This is the bar that carries a hip drive's push down to the wearer's right thigh. Datum: the middle of the hinge pin at its upper end.

Top: a clamp 13 to 42 mm below the datum takes a bar 11 mm thick (sideways) and 26 mm wide (fore and aft). Its four M3 screws pass through the bar 7 mm fore and aft of the middle, 18.5 and 36.5 mm down. Two 4 mm dowels, to be held tightly by the bar, sit at ±8 mm, 27.5 mm down.

Bottom: an 8 mm swivel pin, 258 mm below and 122 mm forward. It points sideways; its shoulder is 113 mm inboard, and 17 mm of it enters the bar. An M3 cross screw secures it 8 mm from the shoulder.

The thigh cuff fills a radius of 84 mm about an upright axis 130 mm inboard and 27 mm forward. The push there is 59 N fore and aft, 99 N at peak, reversing each stride. Outdoor use, low weight. 1,000 a year.

From the clamp the bar has to run down, forward and round the thigh, and end pointing inboard. A bent tube would need a fitting at each end. A hollow investment casting in A356, heat-treated to T6, gives ends and curve in one piece.

The section stays near 11 × 26 mm and twists by 90° on its way down, so that its flat side follows the thigh. It ends nearly round, 16 mm across, at the swivel. The moment is largest under the clamp: 99 N × 215 mm = 21 N m, with 99 N × 130 mm = 13 N m of twist, together about 40 MPa. The wall therefore goes from 2 mm there to 1.3 mm lower down.

In the clamped end the core narrows to 6 × 6.6 mm. The edges are solid, so the screws can't crush them and the dowels have metal to press into, in 3.98 mm holes. The core comes out at both ends, which supports it in the mould. The pin's bore and its countersunk cross hole are drilled after casting.

CAD program (FreeCAD, mm):

```python
"""Right strut. One cored casting, heat-treated to T6; its wall thickens with the moment toward the tang.

x points to the wearer's right (outboard), y up, z to the rear. The brief's datum, the middle of the hinge pin, lies at (213, 300, 0).
"""

import math
import FreeCAD as App
import Part
from FreeCAD import Vector

HIP_Z = 346  # height of the hip axis
POD_X = 200  # the hip drive's zero plane lies this far from the wearer's middle
HINGE_DROP, HINGE_OUT = 46, 13  # abduction hinge below the hip axis, and outboard of the hip drive's zero plane
SWIVEL_Y, SWIVEL_Z = 122, 42  # thigh plate swivel
CUFF_X = 83


def sin(degrees):
    return math.sin(math.radians(degrees))


def cos(degrees):
    return math.cos(math.radians(degrees))


HINGE_X, HINGE_Z = POD_X + HINGE_OUT, HIP_Z - HINGE_DROP
PIN_FIT = 0.02
CLEAR = {2: 2.4, 2.5: 2.9, 3: 3.4, 4: 4.5, 5: 5.5, 6: 6.6}  # clearance holes
SINK = {3: 6.8, 4: 9}  # countersinks
BUSH = (8, 10, 8)
SOCKET_NECK = -13
SOCKET_END = -42
JAW_SCREWS = [(-7, 9), (7, 9)]
STRUT_DOWEL, STRUT_DOWEL_Y = (4, 12), 8  # two of them are pressed into the strut and key it to the socket
STRUT_THICK, STRUT_WIDE = 11, 26
STRUT_TOP, STRUT_TIP = HINGE_Z + SOCKET_NECK - 0.3, CUFF_X + 17
STRUT_ROWS = [(HINGE_X, 264, 0, 0, 0, 10.6, 25.6, 5, 2), (HINGE_X, 252, 0, 0, 0, 10.6, 25.6, 5, 2), (HINGE_X, 232, 1, -1, 2, 11, 26, 4, 1.9),
              (211, 200, 7, -5, 7, 11, 26, 3, 1.8), (205, 160, 22, -11, 14, 11, 26, 3, 1.5), (195, 122, 44, -17, 22, 11, 26, 3, 1.3), (182, 86, 70, -24, 32, 11, 26, 3, 1.3),
              (165, 59, 92, -42, 50, 11, 27, 3, 1.3), (144, 45, 110, -70, 75, 12, 28, 3, 1.3), (126, SWIVEL_Z, 120, -90, 90, 14, 26, 2.6, 1.3),
              (113, SWIVEL_Z, SWIVEL_Y, -90, 90, 16, 18, 2.2, 1.5), (STRUT_TIP - 4, SWIVEL_Z, SWIVEL_Y, -90, 90, 16, 16, 2.1, 1.5)]
TANG_END, TANG_R, TANG_CORE, TIP_CORE = HINGE_Z + SOCKET_END - 1, 2, 7, 6  # the core comes out through both ends
SWIVEL_SEAT, SWIVEL_SCREW = 17, 8  # the pin's depth in the strut, and its cross screw


def both_flanks(half):
    """A closed list of corners (x, y), symmetric about the x axis, from those at y >= 0."""
    return [*half, *((x, -y) for x, y in reversed(half) if y)]


def bore(start, way, diameter, length):
    return Part.makeCylinder(diameter / 2, length, Vector(*start), Vector(*way))


def rounded_bar(thick, wide, bottom, length):
    """An upright bar on the hinge's x, with its four long edges rounded."""
    bar = Part.makeBox(thick, length, wide, Vector(HINGE_X - thick / 2, bottom, -wide / 2))
    return bar.makeFillet(TANG_R, [e for e in bar.Edges if e.BoundBox.YLength > length / 2])


def outboard_of(x):
    """The room outboard of a plane across x, large enough for the whole strut."""
    return Part.makeBox(200, 400, 400, Vector(x, 0, -300))


def smooth(rows, count):
    """Rows at even steps along their path, on curves that pass through the given ones and never overshoot them."""
    steps = [math.dist(a[:3], b[:3]) for a, b in zip(rows, rows[1:])]
    rates = [[(v - u) / h for u, v in zip(a, b)] for a, b, h in zip(rows, rows[1:], steps)]
    slopes = [rates[0], *([2 * p * q / (p + q) if p * q > 0 else 0 for p, q in zip(a, b)] for a, b in zip(rates, rates[1:])), rates[-1]]
    out = []
    for i in range(count):
        s, k = i * sum(steps) / (count - 1), 0
        while k < len(steps) - 1 and s > steps[k]:
            s, k = s - steps[k], k + 1
        t, h = s / steps[k], steps[k]
        out.append([(1 + 2 * t) * (1 - t) ** 2 * a + t * (1 - t) ** 2 * h * p + t * t * (3 - 2 * t) * b + t * t * (t - 1) * h * q for a, b, p, q in zip(rows[k], rows[k + 1], slopes[k], slopes[k + 1])])
    return out


def spline(points, start, end):
    """A cubic edge through points at the parameters 0, 1, 2 and so on, with the given derivatives at its ends."""
    spans = len(points) - 1
    first, last = points[0] + start * (1 / 3), points[-1] - end * (1 / 3)
    sums = [p * 6 for p in points[1:-1]]
    sums[0] = sums[0] - first * 1.5
    sums[-1] = sums[-1] - last * 1.5
    pivots = [3.5, *[4.0] * (spans - 3), 3.5]
    for i in range(1, len(sums)):
        sums[i] = sums[i] - sums[i - 1] * (1 / pivots[i - 1])
        pivots[i] -= 1 / pivots[i - 1]
    inner = [sums[-1] * (1 / pivots[-1])]  # from the last pole to the first
    for i in range(len(sums) - 2, -1, -1):
        inner.append((sums[i] - inner[-1]) * (1 / pivots[i]))
    curve = Part.BSplineCurve()
    curve.buildFromPolesMultsKnots([points[0], first, *reversed(inner), last, points[-1]], [4, *[1] * (spans - 1), 4], [float(k) for k in range(spans + 1)], False, 3)
    return curve.toShape()


def row_point(row, across, up):
    """A point in the plane of a row: x, y, z of its middle, the angle of its cross line, half width, half height, fullness, wall, shear, and how far the slant stretches it."""
    return Vector(row[0] + across * cos(row[3]), row[1] + across * sin(row[3]), row[2] + across * row[8] + up)


def row_outline(row, inside, count=14):
    """A row's rounded outline, or that of the room within its wall: two arches from top to bottom, through points at even steps."""
    half, high, fullness, wall, shear, stretch = row[4:]
    power = lambda value, exponent: math.copysign(abs(round(value, 9)) ** exponent, value)

    def point(turn):
        slope = [power(value, 2 - 2 / fullness) / size for value, size in ((sin(turn), half), (cos(turn), high))]
        inward = Vector(shear * slope[1] - slope[0], -stretch * slope[1], 0).normalize() * (wall if inside else 0)
        return row_point(row, half * power(sin(turn), 2 / fullness) + inward.x, high * power(cos(turn), 2 / fullness) + stretch * inward.y - shear * inward.x)

    def arch(start, way):
        fine = [point(start + k) for k in range(181)]
        run = [0]
        for a, b in zip(fine, fine[1:]):
            run.append(run[-1] + (b - a).Length)
        points = []
        for k in range(count):
            s = run[-1] * k / count
            i = sum(r <= s for r in run) - 1
            points.append(fine[i] + (fine[i + 1] - fine[i]) * ((s - run[i]) / (run[i + 1] - run[i])))
        across = (row_point(row, way, 0) - row_point(row, 0, 0)).normalize() * (run[-1] / count)
        return spline([*points, fine[-1]], across, across * -1)

    return Part.Wire([arch(0, 1), arch(180, -1)])


def lofted(rows, inside=False):
    return Part.makeLoft([row_outline(row, inside) for row in rows], True, False, False, 8)


def strut_rows(count=28):
    """The right strut's twisted bar: x to the wearer's right, y up, z to the rear."""
    rows = smooth(STRUT_ROWS, count)
    out = []
    for k, (x, z, y, turn, twist, thick, wide, n, wall) in enumerate(rows):
        before, after = rows[max(k - 1, 0)], rows[min(k + 1, len(rows) - 1)]
        stretch = math.dist(before[:3], after[:3]) / math.dist(before[:2], after[:2])
        half = math.hypot(thick * cos(twist), wide * sin(twist)) / 2
        shear = (wide ** 2 - thick ** 2) * sin(twist) * cos(twist) / (2 * half) ** 2
        out.append((x, z, -y, turn, half, stretch * thick * wide / (4 * half), n, wall, shear, stretch))
    return out


JAW_Z = (SOCKET_NECK + SOCKET_END) / 2
JAW_SCREW_PLACES = [(way * y, JAW_Z + way * z) for way in (1, -1) for y, z in JAW_SCREWS]
STRUT_DOWEL_PLACES = [(way * STRUT_DOWEL_Y, JAW_Z) for way in (1, -1)]


def strut_form():
    form = lofted(strut_rows()).common(outboard_of(STRUT_TIP))
    tang = rounded_bar(STRUT_THICK, STRUT_WIDE, TANG_END, STRUT_TOP - TANG_END)  # the tang, which the socket clamps
    return form.fuse(tang).removeSplitter()


def strut_hollow():
    """What the core forms. It narrows into the tang, whose edges are solid for screws and dowels, and into the solid tip."""
    narrows = [(TANG_END + 2, TANG_CORE / 2), (TANG_END - 16, STRUT_WIDE / 2), (0, 200)]
    corners = [Vector(0, y, z) for y, z in both_flanks(narrows)]
    room = Part.Face(Part.makePolygon([*corners, corners[0]])).extrude(Vector(2 * HINGE_X, 0, 0))
    hollow = lofted(strut_rows(), inside=True).common(outboard_of(STRUT_TIP + SWIVEL_SEAT + 2)).common(room)
    hollow = hollow.fuse(rounded_bar(TANG_CORE - 1, TANG_CORE - 0.4, TANG_END - 6, STRUT_TOP - TANG_END + 18))
    hollow = hollow.fuse(bore((STRUT_TIP - 12, SWIVEL_Z, -SWIVEL_Y), (1, 0, 0), TIP_CORE, SWIVEL_SEAT + 15))
    return hollow.removeSplitter()


def strut_holes(hand):
    """Holes drilled in a jig: start, direction, diameter, depth, countersink."""
    across = lambda places, size: [((hand * (HINGE_X - STRUT_THICK / 2), HINGE_Z + z, y), (hand, 0, 0), size, STRUT_THICK, 0) for y, z in places]
    return [*across(JAW_SCREW_PLACES, CLEAR[3]), *across(STRUT_DOWEL_PLACES, STRUT_DOWEL[0] - PIN_FIT), ((hand * STRUT_TIP, SWIVEL_Z, -SWIVEL_Y), (hand, 0, 0), BUSH[0], SWIVEL_SEAT + 0.5, 0),
            ((hand * (STRUT_TIP + SWIVEL_SCREW), SWIVEL_Z, -SWIVEL_Y - SWIVEL_SCREW_SEAT), (0, 0, 1), CLEAR[3], 5, SINK[3])]


SWIVEL_SCREW_SEAT = 7.6

strut = strut_form().cut(strut_hollow())
for start, way, size, depth, sink in strut_holes(1):
    strut = strut.cut(bore(start, way, size, depth))
    if sink:
        strut = strut.cut(Part.makeCone(sink / 2, 0, sink / 2, Vector(*start), Vector(*way)))
        strut = strut.cut(bore(start, [-w for w in way], sink, depth))  # room for the screw's head

result = strut.removeSplitter()
Part.show(result)
```
